Between the plastic half shells of a mains drill and its cast gear case sits a ring that guides the motor's cooling air into a 56 mm fan and out at both sides. Its end faces lean forward by 10 degrees, 21.5 mm apart along the axis, and match outlines of 74 x 85 mm behind and 75 x 89 mm in front; the fan turns 15 mm below the spindle's axis, with its blades from 8 to 13 mm ahead of the rear face, measured at that axis. Four 3.9 mm screws pass through, 25.5 mm to each side and 17.5 mm above the axis, and 14 mm to each side and 56.5 mm below; round them the case has four 7 mm sockets and the right shell two, while the left shell is laid on sideways afterwards. The 4.5 kg ahead, 200 mm away, bring 44 N m at 5 g; 2,000 a year.

One moulding has to be spacer, air guide and outlet grille. Glass-filled PA6 is stiff enough for the screw joint, and the V0 grade suits a place beside a mains motor.

The outer wall is 2.5 mm thick, thinning to 2.25 mm in the flanks. A rear wall carries a collar with a 40 mm eye that ends 1.5 mm short of the blades, so air enters at the fan's middle and little slips back round it.

Each side has an outlet 5.5 mm wide and about 37 mm high. Both are open toward the front face, where the mould parts, so the core forms them without slides. The gear case closes them.

Hollow pegs round the screws, 2 mm high, locate the neighbours: four in front, but only two behind, in the right shell. Pegs on the left would block the shell that comes on sideways.

The 44 N m press the lower bosses with 44 / 0.074 = 600 N, which they share with the outer wall.

CAD program (CadQuery, mm):

```python
"""Fan band."""

import math
import cadquery as cq

SEAM_LEAN = 10
BAND_REAR, BAND_FRONT = -103, -81.5  # x where the two leaning seams cross the spindle's axis
CASE_WALL = 2.5
DRAFT = 1
RIB_DRAFT = 0.6
ROOT_R = 0.6


def seam(x, z):
    """x of the leaning seam through (x, 0) at the height z."""
    return x + z * math.tan(math.radians(SEAM_LEAN))


def seam_row(x, keel, lower, upper, ridge, half, crown):
    """Keel, creases, ridge and crown of the section in a leaning seam."""
    spots = ((0, keel), (half, lower), (half, upper), (0, ridge))
    return (*[cq.Vector(seam(x, z), y, z) for y, z in spots], crown)


BAND_ROWS = (
    seam_row(BAND_REAR, -58.5, -41, 8, 25.5, 34.5, 2.5),
    seam_row(BAND_FRONT, -59, -41, 8, 28.5, 35, 2.5),
)
BAND_SLOT_Z, BAND_SLOT_W = (-35, 2), 5.5
FAN_EYE_D, BAND_BOSS_D = 40, 8.6
CASE_SCREWS = ((-63, 25.5, 17.5), (-63, -25.5, 17.5), (-74, 14, -56.5), (-74, -14, -56.5))  # under the heads
CASE_BOSS_D = 11
LUG_R = 3.5
PEG_D = 7
PEG_L = 2
PEG_ROOT_R = 0.4
MOTOR_Z = -15
MOTOR_FAN_X = (-97, -88)
X, Y = cq.Vector(1, 0, 0), cq.Vector(0, 1, 0)


def tan(angle):
    return math.tan(math.radians(angle))


def bosses(places, way, d, length, draft):
    """Round bosses from each place along way; they widen by draft degrees a side."""
    cone = cq.Solid.makeCone(d / 2, d / 2 + length * tan(draft), length)
    return cq.Compound.makeCompound([cone.moved(cq.Location(cq.Plane(at, Y, way))) for at in places])


def inside_corners(part, sharper=40):
    """The edges at which the faces of a part meet in a hollow corner."""
    body = part.val()

    def hollow(edge):
        faces = edge.ancestors(body, "Face").Faces()
        if len(faces) != 2:
            return False
        middle = edge.positionAt(0.5)
        a, b = [face.normalAt(middle).normalized() for face in faces]
        return math.degrees(a.getAngle(b)) > sharper and body.isInside(middle + (a - b) * 0.02)

    return part.edges().filter(hollow)


def moved_in(row, wall, shift):
    """Keel, creases, ridge and crown of a section, moved in by wall and along x by shift."""
    keel, lower, upper, ridge, crown = row
    up, by = (ridge - keel).normalized(), X * shift
    return (keel + up * wall + by, lower + (up * 0.45 - Y * 0.9) * wall + by,
            upper - (up * 0.45 + Y * 0.9) * wall + by, ridge - up * wall + by, crown)


def flank(keel, lower, upper, ridge, crown, side):
    """One side of a section: two round shoulders, drafted from the middle plane, and the crowned face between them."""
    def shoulder(edge, crease):
        run = crease - edge
        return edge + cq.Vector(0.04 * run.x, 0.75 * run.y, 0.04 * run.z)

    curves = ((keel, shoulder(keel, lower), lower), (lower, (lower + upper) * 0.5 + Y * (2 * crown), upper), (upper, shoulder(ridge, upper), ridge))
    return [cq.Edge.makeBezier([cq.Vector(p.x, side * p.y, p.z) for p in curve]) for curve in curves]


def sleeve_body(rows, wall=0, shift=0):
    """A body that is closed all round; shift moves it along x."""
    ribs = [moved_in(row, wall, shift) for row in rows]
    wires = [cq.Wire.assembleEdges(flank(*rib, 1) + flank(*rib, -1)) for rib in ribs]
    return cq.Workplane(obj=cq.Solid.makeLoft(wires))


def on_seam(x, shift=0):
    """Where the case screws cross a leaning seam, moved along x by shift."""
    return [(seam(x, z) + shift, y, z) for _, y, z in CASE_SCREWS]


def lug_face(grow=0):
    """Section of the lug round the upper case screw on the +y side."""
    _, y, z = CASE_SCREWS[0]
    side, top = y + CASE_BOSS_D / 2 + grow, z + CASE_BOSS_D / 2 + grow
    return (
        cq.Sketch()
        .polygon([(6, 0), (side + 1, 0), (side, top), (6, top + 0.5), (6, 0)])
        .vertices("not (<X or <Y)")
        .fillet(LUG_R)
    )


def between_seams(rear, front):
    """The slab between two leaning planes."""
    corners = [(seam(x, z), z) for x, z in ((rear, -70), (front, -70), (front, 40), (rear, 40))]
    return cq.Workplane("XZ", origin=(0, 50, 0)).polyline(corners).close().extrude(100)


def case_lugs(rear, front):
    """The four lugs round the case screws between two seams; they are thickest at the seam of band and gear case."""
    (top, _, _), _, *lower = on_seam(front, 2)
    return (
        cq.Workplane("YZ", origin=(rear, 0, 0))
        .placeSketch(lug_face(), lug_face(0.4).moved(cq.Location((0, 0, top + 2 - rear))))
        .loft(ruled=True)
        .mirror("XZ", union=True)
        .union(bosses(lower, -X, CASE_BOSS_D, 30, -DRAFT))
        .intersect(between_seams(rear, front))
    )


def band_outlets():
    (low, high), edge = BAND_SLOT_Z, BAND_FRONT - BAND_SLOT_W
    corners = [(seam(edge, low), low), (seam(BAND_FRONT + 1, low), low - 1), (seam(BAND_FRONT + 1, high), high + 2), (seam(edge, high), high - 1)]
    face = cq.Sketch().polygon(corners + corners[:1]).vertices("not (<Y or >Y)").fillet(ROOT_R)
    return cq.Workplane("XZ", origin=(0, 45, 0)).placeSketch(face).extrude(90)


def lug_pocket():
    """It cores out the band's upper lugs."""
    _, y, z = CASE_SCREWS[0]
    width, height, length = 2 * y, z + 3, 30
    widening = 2 * length * tan(DRAFT)
    return (
        cq.Workplane("YZ", origin=(BAND_REAR, 0, height / 2))
        .rect(width, height)
        .workplane(offset=length)
        .rect(width + widening, height + widening)
        .loft()
    )


starts, lip = on_seam(BAND_REAR, -PEG_L), MOTOR_FAN_X[0] + 0.5
upper_bosses = (
    cq.Workplane("YZ", origin=(starts[0][0], 0, 0))
    .pushPoints([(y, z + 5) for _, y, z in starts[:2]])
    .slot2D(10 + BAND_BOSS_D, BAND_BOSS_D, 90)
    .extrude(30, taper=RIB_DRAFT)
)
room = (
    lug_pocket()
    .union(sleeve_body(BAND_ROWS, CASE_WALL, 1))
    .intersect(between_seams(BAND_REAR + 2.2, BAND_FRONT + 0.5))
    .cut(upper_bosses)
    .cut(bosses(starts[2:], X, BAND_BOSS_D, 30, -RIB_DRAFT))
    .cut(bosses([(lip, 0, MOTOR_Z)], -X, FAN_EYE_D + 3.6, 15, DRAFT))  # leads the air into the fan
)

band = sleeve_body(BAND_ROWS).union(case_lugs(BAND_REAR, BAND_FRONT)).cut(room)
band = inside_corners(band).fillet(ROOT_R)
band = (
    band
    .union(bosses(starts[1::2], X, PEG_D - 0.1, PEG_L + 1, DRAFT))
    .union(bosses(on_seam(BAND_FRONT, PEG_L), -X, PEG_D - 0.1, PEG_L + 1, DRAFT))
)
band = inside_corners(band).fillet(PEG_ROOT_R)
band = (
    band
    .cut(bosses([(lip, 0, MOTOR_Z)], -X, FAN_EYE_D, 20, DRAFT))
    .cut(bosses(starts, X, 4.3, 30, RIB_DRAFT))
    .cut(band_outlets())
)

result = band
```
